A helicopter's silencer blows out through two 84 mm tail pipes, which pass through round openings of 106 mm in a plastic ring on the body's side. The pipes reach 500 °C. We need a guard round each pipe so that the plastic never faces it; fans inside the body can draw outside air in along the pipe. The guard stands square in a close-fitting hole of a 0.8 mm stainless panel fixed to the silencer, flush with the panel's back. Measured from the panel's back, the pipes end 79 and 92 mm out, and one design should serve both. The ring's opening round the longer pipe reaches up to 78 mm out. It shakes with the silencer and sees rain on hot metal. Forty a year.

Between pipe and ring there are 11 mm all round. One thin tube in the middle of that room gives two air gaps, and cooling air on both of its faces keeps it from passing the pipe's heat on.

With 96 mm outside and a wall of 0.8 mm, the gap is 5.2 mm to the pipe and 5 mm to the ring. A thicker wall would only take room from the air. The wall also matches the panel, so the two weld together without one burning away first.

Stainless 304 stands the heat and the rain. Tube of 96 x 0.8 is no stock size, so the piece is rolled from a strip of 0.8 mm sheet, 299 x 92 mm, and its seam is butt-welded and dressed flush. At 92 mm long it ends level with the longer pipe. It has no flange or holes, because the weld to the panel holds it.

Round the longer pipe, a sleeve of 79 mm would be too short. The ring's lip would end only 1 mm behind the sleeve's end, and look over it at some 12 mm of bare pipe. At 92 mm the lip ends 14 mm behind, and sees none. The shorter pipe's sleeve is 79 mm long, since a longer sleeve would let the fans draw its exhaust into the gap; so one length can't serve both. One design still does: for half of the forty the strip is cut 79 mm wide, and all else is the same. The panel also fits upside down, so whoever fits it checks that each sleeve ends level with its pipe.

The part in CadQuery (millimetres):

```python
"""Port sleeve."""

import cadquery as cq

PIPE_REACH = (405, 392)

PORT_SLEEVE_D = 96
PORT_PANEL_T = 0.8
PORT_PANEL_Y = -313
PORT_SLEEVE_L = PIPE_REACH[0] + PORT_PANEL_Y  # for the longer pipe; the shorter pipe's sleeve is made 79 long
d = PORT_SLEEVE_D
wall = PORT_PANEL_T
length = PORT_SLEEVE_L

result = cq.Workplane("XY").circle(d / 2).circle(d / 2 - wall).extrude(length)
```
